Design the barrel of an electric press cylinder. It joins two steel end blocks and guides a sliding piston. Measure from its rear end; the front block's joint lies at 365 mm.

- Each block is 110 mm square. It centres with a spigot 105.94 mm across and 12 long, carrying an O-ring, and is held by four M10 screws on an 89 mm square that enter 27 mm.
- Pressing pulls the blocks apart with 34.3 kN.
- The piston has split bands for a 100 mm bore. Four keys on the diagonals, 11.8 mm wide, reach 52.2 mm from the axis and pass on 61 N m.
- Magnetic switches need T-slots on every side: mouth 5.2 mm, inside 6.6 x 3.3.
- Underneath, a push-in plug for a 10 mm hole, head 13 x 1.5, sits at 49 mm. An M6 grease nipple with 5.5 mm of thread sits at 98 mm.

Limit 5 kg. We need 400 a year.

Slots, key grooves and screw holes all run lengthwise, so one extrusion gives them together. Aluminium 6063-T6 lets the switches sense the piston and keeps the barrel near 3.5 kg; steel would weigh about 10.

The section is 110 mm square with 8.5 mm screw ports, tapped M10 for 30 mm at each end. An extruded bore is not true enough for the bands, so it leaves the die with stock. Bore and 12 mm grooves are then broached in one pull.

Each end gets a 106 mm socket, 12.5 deep. It leaves 2 mm of wall at the middle of each side, yet 2,620 mm² in all: 34.3 kN gives 13 MPa. Behind it a cone at 30° to the axis closes the bands and leads the keys in.

The wall is only 5 mm thick at the middle of a side, too little for the nipple's thread. The nipple therefore stands 18 mm off centre, where at least 7 mm remain. The plug's head lies flush in a 14 mm counterbore.

The part in FreeCAD (millimetres):

```python
"""Barrel."""

import math
import FreeCAD as App
import Part
from FreeCAD import Vector

LEAD_IN = 1  # chamfer where one piece enters another
SPARE = 15  # from each end of the stroke to its buffer
BODY = 110
REAR_L = 40
BARREL_L = 365
TIE_PITCH, TIE_M = 89, 10  # ISO 15552 size 100: four M10 on an 89 square
SPIGOT_D, SPIGOT_L = 106, 12  # each block's register in the barrel
GREASE_ANGLE = 270  # all grease points lie underneath, clear of the motor
GREASE_NIPPLE_D = 6  # thread, major diameter
BORE = 100  # sized after extrusion, in one pull with the keyways
BORE_MOUTH_D, BORE_MOUTH_ANGLE = 105.4, 30  # a cone that closes the guide bands and leads the keys in
BARREL_R = 11
SLOT_PITCH, SLOT_MOUTH, SLOT_LIP, SLOT_W, SLOT_H, SLOT_R = 60, 5.2, 1.5, 6.6, 3.3, 0.5  # T-slots for standard cylinder switches
KEYWAY_W, KEYWAY_TO, KEY_ANGLES = 12, 52.5, (45, 135, 225, 315)  # grooves for the guide keys
SOCKET_L = SPIGOT_L + 0.5
TIE_CORE, TIE_TAP_L = 8.5, 30  # screw ports
PORT_D = 10
PLUG_D = 14
PLUG_H = 1.5
KEY_NIPPLE_OFF = 18  # the keys' nipple stands off the middle, where the wall is thick enough for its thread
REAR_STOP_L = 20
STOP_SEAT_L = 5
NUT_FLANGE_T = 14
GUIDE_AT = 42
X_BARREL = REAR_L
REAR_SEAT_AT = REAR_L + SPIGOT_L - STOP_SEAT_L
X_NUT = REAR_SEAT_AT + REAR_STOP_L + SPARE
X_PISTON = X_NUT + NUT_FLANGE_T
X_PORT = X_NUT + NUT_FLANGE_T / 2
X_KEYS = X_PISTON + GUIDE_AT
BORE_MOUTH_L = (BORE_MOUTH_D - BORE) / 2 / math.tan(math.radians(BORE_MOUTH_ANGLE))
TIES = [(i * TIE_PITCH / 2, j * TIE_PITCH / 2) for i, j in ((1, 1), (-1, 1), (-1, -1), (1, -1))]
# the seams of the bore and its mouths run down a keyway's corner, clear of the metal
SEAM_ANGLE = KEY_ANGLES[0] + math.degrees(math.atan2(KEYWAY_W / 2 - SLOT_R, KEYWAY_TO - SLOT_R))


def polar(r, angle):
    return r * math.cos(math.radians(angle)), r * math.sin(math.radians(angle))


def turned(shape, angle):
    return shape.rotated(Vector(0, 0, 0), Vector(0, 0, 1), angle)


def prism(corners, length):
    """Extrude an outline of right-angled corners, each (x, y, radius)."""
    points = [Vector(x, y, 0) for x, y, r in corners]
    starts, mids, ends = [], [], []
    for i, p in enumerate(points):
        r = corners[i][2]
        back = (points[i - 1] - p).normalize()
        ahead = (points[(i + 1) % len(points)] - p).normalize()
        starts.append(p + back * r)
        mids.append(p + (back + ahead) * (r * (1 - math.sqrt(0.5))))
        ends.append(p + ahead * r)
    edges = []
    for i in range(len(points)):
        edges.append(Part.LineSegment(ends[i - 1], starts[i]).toShape())
        if corners[i][2] > 0:
            edges.append(Part.Arc(starts[i], mids[i], ends[i]).toShape())
    return Part.Face(Part.Wire(edges)).extrude(Vector(0, 0, length))


def barrel_outline():
    """The body's four sides, each with two T-slots."""
    face = BODY / 2
    lip = face - SLOT_LIP
    floor = lip - SLOT_H
    side = []
    for y in (-SLOT_PITCH / 2, SLOT_PITCH / 2):
        side += [
            (face, y - SLOT_MOUTH / 2, SLOT_R),
            (lip, y - SLOT_MOUTH / 2, 0),
            (lip, y - SLOT_W / 2, SLOT_R),
            (floor, y - SLOT_W / 2, SLOT_R),
            (floor, y + SLOT_W / 2, SLOT_R),
            (lip, y + SLOT_W / 2, SLOT_R),
            (lip, y + SLOT_MOUTH / 2, 0),
            (face, y + SLOT_MOUTH / 2, SLOT_R),
        ]
    side.append((face, face, BARREL_R))
    corners = []
    for _ in range(4):
        corners += side
        side = [(-y, x, r) for x, y, r in side]
    return corners


KEY_NIPPLE_WALL = BODY / 2 - math.sqrt((BORE / 2) ** 2 - (KEY_NIPPLE_OFF + GREASE_NIPPLE_D / 2) ** 2)

barrel = prism(barrel_outline(), BARREL_L)

# Bore and keyways
tools = [turned(Part.makeCylinder(BORE / 2, BARREL_L), SEAM_ANGLE)]
keyway = prism([(i * KEYWAY_TO, j * KEYWAY_W / 2, SLOT_R) for i, j in ((1, 1), (-1, 1), (-1, -1), (1, -1))], BARREL_L)
for angle in KEY_ANGLES[:2]:
    tools.append(turned(keyway, angle))

# Sockets for the spigots, with their lead-ins
tools += [
    Part.makeCylinder(SPIGOT_D / 2, SOCKET_L),
    Part.makeCylinder(SPIGOT_D / 2, SOCKET_L, Vector(0, 0, BARREL_L - SOCKET_L)),
    Part.makeCone(SPIGOT_D / 2 + LEAD_IN, SPIGOT_D / 2, LEAD_IN),
    Part.makeCone(SPIGOT_D / 2, SPIGOT_D / 2 + LEAD_IN, LEAD_IN, Vector(0, 0, BARREL_L - LEAD_IN)),
]

# Bore mouths
rear_mouth = Part.makeCone(BORE_MOUTH_D / 2, BORE / 2, BORE_MOUTH_L, Vector(0, 0, SOCKET_L))
front_mouth = Part.makeCone(BORE / 2, BORE_MOUTH_D / 2, BORE_MOUTH_L, Vector(0, 0, BARREL_L - SOCKET_L - BORE_MOUTH_L))
tools += [turned(rear_mouth, SEAM_ANGLE), turned(front_mouth, SEAM_ANGLE)]

# Screw ports, tapped from both ends
for x, y in TIES:
    tools += [
        Part.makeCylinder(TIE_CORE / 2, BARREL_L, Vector(x, y, 0)),
        Part.makeCylinder(TIE_M / 2, TIE_TAP_L, Vector(x, y, 0)),
        Part.makeCylinder(TIE_M / 2, TIE_TAP_L, Vector(x, y, BARREL_L - TIE_TAP_L)),
    ]

# Grease port with its plug's seat, and the keys' nipple
inward = Vector(*polar(-1, GREASE_ANGLE), 0)
port = Vector(*polar(BODY / 2, GREASE_ANGLE), X_PORT - X_BARREL)
key_nipple = Vector(*polar(BODY / 2, GREASE_ANGLE), X_KEYS - X_BARREL) + Vector(KEY_NIPPLE_OFF, 0, 0)
tools += [
    Part.makeCylinder(PORT_D / 2, BODY - BORE, port, inward),
    Part.makeCylinder(PLUG_D / 2, PLUG_H, port, inward),
    Part.makeCylinder(GREASE_NIPPLE_D / 2, KEY_NIPPLE_WALL + 1, key_nipple, inward),
]

for tool in tools:
    barrel = barrel.cut(tool)

result = barrel
Part.show(result)
```
